- Lets an actuator's rod slide but not turn, and ends its outward stroke.
- Datum: the front end of the aluminium tube that holds it, measured backward.
- Tube: bore 12 mm, outside 18.8 mm, with four radial 4.2 mm holes centred at 3.9.
- Rod: stainless, six rounded ridges, 6.35 mm over the crests and 4.7 at the roots. It slides 63.5 mm, greased.
- At assembly the tube is slid over the rod blind, from the front.
- A 10 mm flange on the rod strikes the guide's rear face, which must lie at 7.17.
- Torque 0.3 N m; stop force up to 337 N. The rod carries no side load.
- Nothing may stand proud of the tube.
- 10,000 needed yearly, for indoor use; the far end of the tube reaches 85 °C.

Acetal slides well on greased stainless steel. Moulding it straight into the tube round a splined core pin fills the cross holes and saves a separate fastening.

The guide runs from 0.3 to 7.17 mm behind the tube's end, so it is 6.87 mm long. Its bore follows the rod with 0.1 mm of play all round. The ridges' flanks bear at a lever of 2.35 mm, so the torque puts about 0.3/(6 × 0.00235) = 21 N on each.

The rear 1 mm flares to 0.6 mm of play. When the tube is slid on blind, this mouth takes in ridges that stand up to 16° off and turns them into line. They can stand up to 30° off, and then meet the rear face end on: turn the tube a little under light pressure until it drops on.

Four keys of 4.2 mm fill the holes and end flush with the tube's 18.8 mm outside. They carry the torque and the stop force: 337 N over 4 × 13.9 mm² is 6 MPa in shear.

CAD program (CadQuery, mm):

```python
"""Spline guide. Moulded in the tube's nose; four keys, flush in the cross holes, take the torque and the stop force.

z = 0 is the guide's rear face, 7.17 mm behind the tube's front end; +Z points to that end.
"""

from math import cos, radians, sin
import cadquery as cq

LEAD_IN = 0.3
SHEET, STATOR_SHEETS = 0.5, 62
STACK = STATOR_SHEETS * SHEET  # the motor's lengths, down to THRUST_T, only serve to place the guide's rear face
CAP = 8.5
SPIGOT = 1
CORE_SHEETS = 11
MAGNET_T = 1.5
CORE = CORE_SHEETS * SHEET
PACK = 4 * CORE + 2 * MAGNET_T
BEARING_W = 6
FLANGE_T = 1
SPIGOT_GAP = 0.4
PACK_GAP = 2.5
PACK_FROM = BEARING_W + FLANGE_T
SHAFT = PACK_FROM + PACK + PACK_GAP + BEARING_W
WAVE_T = 0.3
END_PLAY = 0.03
WAVE_GAP = WAVE_T + END_PLAY
THRUST_T = 1.2
COLLAR_T = 1.5
TUBE_END = 69.1
TUBE_D = 18.8
TUBE_BORE_D = 12
TUBE_COLLAR_D = 20.6
GUIDE_KEY_D, GUIDE_KEY_BACK, GUIDE_SUNK = 4.2, 3.9, LEAD_IN
GUIDE_KEYS = 4
FLARE, FLARE_PLAY = 1, 0.6  # the guide's lead-in
SPLINE_D, SPLINE_ROOT_D, RIDGES, FLUTE_R, SPLINE_PLAY = 6.35, 4.7, 6, 1, 0.1  # hobbed, not cold-drawn
FLUTE_CENTRE = SPLINE_ROOT_D / 2 + FLUTE_R
FLUTE_BELOW, FLUTE_ASIDE = SPLINE_D / 2 - FLUTE_CENTRE * cos(radians(180 / RIDGES)), FLUTE_CENTRE * sin(radians(180 / RIDGES))
RIDGE_R = (FLUTE_BELOW ** 2 + FLUTE_ASIDE ** 2 - FLUTE_R ** 2) / (2 * (FLUTE_R + FLUTE_BELOW))  # tangent to the flutes
RIDGE_CENTRE = SPLINE_D / 2 - RIDGE_R
STROKE = 63.5
STACK_REAR = -CAP - STACK
PACK_REAR = STACK_REAR + SPIGOT + SPIGOT_GAP
SHAFT_REAR = PACK_REAR - PACK_FROM
SHAFT_FRONT = SHAFT_REAR + SHAFT
TUBE_ROOT = SHAFT_FRONT + WAVE_GAP + THRUST_T
GUIDE_REAR = TUBE_ROOT + COLLAR_T + STROKE
GUIDE = TUBE_END - GUIDE_SUNK - GUIDE_REAR


def polar(r, angle):
    return r * cos(radians(angle)), r * sin(radians(angle))


def spline_section(workplane, play):
    """Six round ridges with round flutes between them; a flute lies on +X."""
    half = 180 / RIDGES

    def blend(flute_angle, side):
        flute = cq.Vector(*polar(FLUTE_CENTRE, flute_angle))
        ridge = cq.Vector(*polar(RIDGE_CENTRE, flute_angle + side * half))
        point = ridge + (flute - ridge).normalized() * (RIDGE_R + play)
        return point.x, point.y

    section = workplane.moveTo(*blend(0, -1))
    for angle in [2 * half * k for k in range(RIDGES)]:
        section = (
            section
            .threePointArc(polar(SPLINE_ROOT_D / 2 + play, angle), blend(angle, 1))
            .threePointArc(polar(SPLINE_D / 2 + play, angle + half), blend(angle + 2 * half, -1))
        )
    return section.close()


def guide_bore():
    """The spline's way through the guide; it flares at the rear, where it turns ridges up to 16 degrees off into line."""
    rear = spline_section(cq.Workplane("XY"), FLARE_PLAY)
    flare = spline_section(rear.workplane(offset=FLARE), SPLINE_PLAY).loft(ruled=True)
    straight = spline_section(cq.Workplane("XY", origin=(0, 0, FLARE)), SPLINE_PLAY).extrude(GUIDE - FLARE)
    return flare.union(straight)


key = (
    cq.Workplane("YZ", origin=(0, 0, TUBE_END - GUIDE_KEY_BACK - GUIDE_REAR))
    .circle(GUIDE_KEY_D / 2)
    .extrude(TUBE_COLLAR_D / 2, both=True)
)
keys = key
for k in range(1, GUIDE_KEYS // 2):
    keys = keys.union(key.rotate((0, 0, 0), (0, 0, 1), k * 360 / GUIDE_KEYS))

guide = (
    keys
    .intersect(cq.Workplane("XY").circle(TUBE_D / 2).extrude(GUIDE))
    .union(cq.Workplane("XY").circle(TUBE_BORE_D / 2).extrude(GUIDE))
    .cut(guide_bore())
)

result = guide
```
